- Pivot on the undriven side of a robot's fork joint; it is pushed in from outside once the limb is in place.
- Datum: the cheek's outer face, Z outward.
- Cheek: 45 mm bore, 8 mm thick, four M4 threads on 60 mm. This bore must be made watertight with an O-ring 42 × 2.
- Limb, turning up to ±150°: a 45 × 52 × 4 shaft seal from Z −11 to −15, then a 40 × 52 × 7 ball bearing from Z −15 to −22.
- The drive on the joint's far side locates the limb along the axis; this side mustn't push on it.
- A cover is held by one M3 screw, 30 mm from the axis, midway between two of the M4 threads. Stay below Z 12.
- Radial load up to 4.3 kN, reversing.
- Two per robot, 600 a year.

Everything on this pivot is concentric: cheek bore, seal and bearing. It is turned in one piece from 6061-T6 bar.

A 44.96 mm spigot fits the cheek and runs on under the shaft seal. The end steps down to 39.98 mm and slides into the bearing. The step stops 0.5 mm short of the inner ring, so the stub can't load the bearing along the axis.

The seal's lip wants a shaft of 45 HRC or so, which is about 450 HV. Bare 6061-T6 has about 95 HB: dust under the lip would wear a groove, and water would get into the limb. So the stub is hard anodised, 40 µm thick, which gives it a skin of 400–500 HV, with the M3 thread plugged, and then polished to Ra 0.2–0.8 µm under the lip. The spigot's and the end's diameters hold after coating; half the coat grows outward, so both are turned 0.04 mm smaller.

The weakest section is at the O-ring's groove, 12.7 mm from the load: 42 mm across the groove's floor, with a 30 mm bore. Its modulus is 5,380 mm³, so the stress is at most 4,300×12.7 / 5,380 = 10 MPa. The bore only removes metal that isn't needed.

The O-ring's groove, 2.7 mm wide, lies 4.5 mm under the flange, well within the 8 mm cheek. The flange is 70 mm across and 6 mm thick. It takes four M4 screws and one M3 thread for the cover.

CAD program (CadQuery, mm):

```python
"""Stub. Carries the thin cheek's bearing, and the shaft seal's lip runs on its spigot"""

import cadquery as cq

SLIP = 0.04
M3, M4_CLEAR = 3, 4.5
CHEEK_PAD = -99
SHOULDER_END = -88
STUB_BEARING, STUB_D, STUB_FLANGE = ("6808", 40, 52, 7), 45, (70, 6)
STUB_BOLTS = (4, 60)  # count, circle
STUB_FLOAT = 0.5
STUB_SEAL = 4
STUB_O_RING = (42, 2)
STUB_GROOVE = (2.7, 4.5)
STUB_LENGTH = SHOULDER_END + STUB_SEAL - CHEEK_PAD - STUB_FLOAT


def stub_outline():
    """Its diameters hold after hard anodising, 0.04 thick; the spigot is polished under the seal's lip."""
    r, nose, end, hole = (STUB_D - SLIP) / 2, (STUB_BEARING[1] - 0.02) / 2, -STUB_LENGTH - STUB_FLOAT - STUB_BEARING[3] - 0.5, 15
    rim, top = STUB_FLANGE[0] / 2, STUB_FLANGE[1]
    floor, upper, lower = stub_groove()
    return [
        (hole, end), (nose - 0.5, end), (nose, end + 0.5), (nose, -STUB_LENGTH),
        (r - 0.5, -STUB_LENGTH), (r, -STUB_LENGTH + 0.5),
        (r, lower), (floor, lower), (floor, upper), (r, upper),
        (r, 0), (rim, 0), (rim, top - 0.4), (rim - 0.4, top),
        (hole + 0.4, top), (hole, top - 0.4),
    ]


def stub_groove():
    """For the O-ring: the radius of its floor, and its two walls."""
    width, at = STUB_GROOVE
    return STUB_O_RING[0] / 2, width / 2 - at, -width / 2 - at


count, circle = STUB_BOLTS
stub = (
    cq.Workplane("XZ")
    .polyline(stub_outline())
    .close()
    .revolve(360, (0, 0, 0), (0, 1, 0))
)

top = cq.Workplane("XY", origin=(0, 0, STUB_FLANGE[1]))
bolt_holes = top.polarArray(circle / 2, 45, 360, count).circle(M4_CLEAR / 2).extrude(-STUB_FLANGE[1] - 0.5)
tapped_hole = top.center(circle / 2, 0).circle(M3 / 2).extrude(-STUB_FLANGE[1] - 1)

result = stub.cut(bolt_holes).cut(tapped_hole)
```
